This cell holds the front glass of an enlarger lens and centres it without adjustment. Distances are in mm ahead of the iris plane.

- Barrel: end face at 16.6, pilot bore 41.4 across and 1.4 deep, M41 × 0.5 thread from 12.5 to 15.2.
- Iris ring around the cell: bore 37.4, plate up to 1.85, collar top at 12.1. A screw tip reaches in to radius 18.35.
- Meniscus: 28.57 across, flat at 2.9 outside diameter 26.6.
- Spacer, on which the doublet stands over the meniscus: 32.94 across from 4.8 to 5.8, with an underside that tapers inward to 4.3 at 28 across.
- Doublet: 32.97 across, edge from 6.0 to 11.6, front vertex at 20.1.
- Clamping ring: M42 × 0.5, rim from 17.8 to 20.5, with a 34.4 boss reaching back to 15.9.
- Aperture ring: a shelf at 16.6, from 43.6 to 49 across, pushes forward with 2.8 N and must be stopped here.

It is tightened from the front, inside a 49 mm bore. Glass must lie 0.5 below the rim. Keep it light; 1,000 a year.

Centring depends on the glass bores, lip, pilot and seat sharing one axis, so all are turned in one chucking, together with both threads. Aluminium 6061-T6 keeps the cell to about 13 g. It is anodised black against stray light, with pilot and glass bores masked.

The bores are 28.6 and 33 mm, each with a lead-in cone so that the glass does not jam. The pilot is 41.38 mm, which gives 0.01 mm of radial play.

Inside the iris ring the body is 35.4 mm across, with a 1.2 mm wall round the doublet. Its nose starts at 2.1, 0.25 mm clear of the plate, and its step clears the collar by 0.15 mm.

The foot seats on the barrel and spreads to 48.4 mm, over the aperture ring's shelf. Two 2 mm notches in its edge take a tube spanner. The rim ends at 21, 0.9 mm beyond the glass.

The part in CadQuery (millimetres):

```python
"""Front cell. Z = 0 is the lens's rear face, 21 behind the iris plane.

Names in _Z are heights over that face, names in _H heights over the iris plane.
"""

import cadquery as cq

IRIS_Z = 21
EDGE, SMALL_EDGE = 0.3, 0.2  # chamfers on edges and thread starts
RELIEF_IN, RELIEF_IN_W, RELIEF_OUT, RELIEF_W = 0.2, 1.3, 0.4, 1  # the grooves that the threads run out into
LIP_H = 2.9
DOUBLET_R = 16.5
MENISCUS_R = 14.3
MENISCUS_CLEAR_R = 13.3
NECK_Z = 37.6
CELL_THREAD_R = 20.5
PILOT_R, PILOT_L, PILOT_PLAY = 20.7, 1.2, 0.01  # the cell is centred by a plain pilot next to its seat
FLANGE_R, FLANGE_Z = 22.5, 42
NAME_R = 21
FOOT_R, FOOT_Z, LUG_R, LUG_W = 24.2, 38.8, 23.8, 2  # two notches in the front cell's foot take a tube spanner
RECESS_Z = 38.5
BOSS_R = 17.2
CELL_R, NOSE_R, NOSE_H, MOUTH_H = 17.7, 15.5, 2.1, 15.5
LEAD_IN, FUNNEL_H, LEDGE_H = 0.5, 3.8, 4.5  # cones lead doublet and meniscus into their bores
FRONT_STEP_Z = 33.25


def glass_bores():
    """The inside of the cell, from the doublet's lead-in to the lip and round the nose, over the iris plane."""
    return [(DOUBLET_R + LEAD_IN, MOUTH_H), (DOUBLET_R, MOUTH_H - 2 * LEAD_IN), (DOUBLET_R, LEDGE_H),
            (MENISCUS_R + SMALL_EDGE, FUNNEL_H + EDGE), (MENISCUS_R, FUNNEL_H), (MENISCUS_R, LIP_H), (MENISCUS_CLEAR_R, LIP_H),
            (MENISCUS_CLEAR_R, NOSE_H), (NOSE_R, NOSE_H), (CELL_R, NOSE_H + CELL_R - NOSE_R)]


def spigot(step, face):
    """What enters the barrel, from a cell's step to its seat face: thread, relief and pilot."""
    way = 1 if face > step else -1
    neck, pilot, end = CELL_THREAD_R - RELIEF_OUT, PILOT_R - PILOT_PLAY, face - way * PILOT_L
    return [(CELL_R, step), (CELL_THREAD_R - EDGE, step), (CELL_THREAD_R, step + way * EDGE), (CELL_THREAD_R, end - way * RELIEF_W),
            (neck, end - way * RELIEF_W), (neck, end), (pilot, end), (pilot, face)]


relief = NAME_R + RELIEF_IN
profile = [*[(r, IRIS_Z + h) for r, h in glass_bores()], *spigot(FRONT_STEP_Z, NECK_Z), (FOOT_R, NECK_Z),
           (FOOT_R, FOOT_Z), (FLANGE_R, FOOT_Z), (FLANGE_R, FLANGE_Z - EDGE), (FLANGE_R - EDGE, FLANGE_Z),
           (NAME_R + EDGE, FLANGE_Z), (NAME_R, FLANGE_Z - EDGE), (NAME_R, RECESS_Z + RELIEF_IN_W),
           (relief, RECESS_Z + RELIEF_IN_W), (relief, RECESS_Z), (BOSS_R + EDGE, RECESS_Z),
           (BOSS_R + EDGE, IRIS_Z + MOUTH_H)]
cell = cq.Workplane("XZ").polyline(profile).close().revolve(360, (0, 0, 0), (0, 1, 0))

notches = (  # spanner notches
    cq.Workplane("XY", origin=(0, 0, NECK_Z))
    .pushPoints([(0, LUG_R + LUG_W / 2), (0, -LUG_R - LUG_W / 2)])
    .slot2D(2 * LUG_W, LUG_W, 90)
    .extrude(FOOT_Z - NECK_Z)
)

result = cell.cut(notches)
```
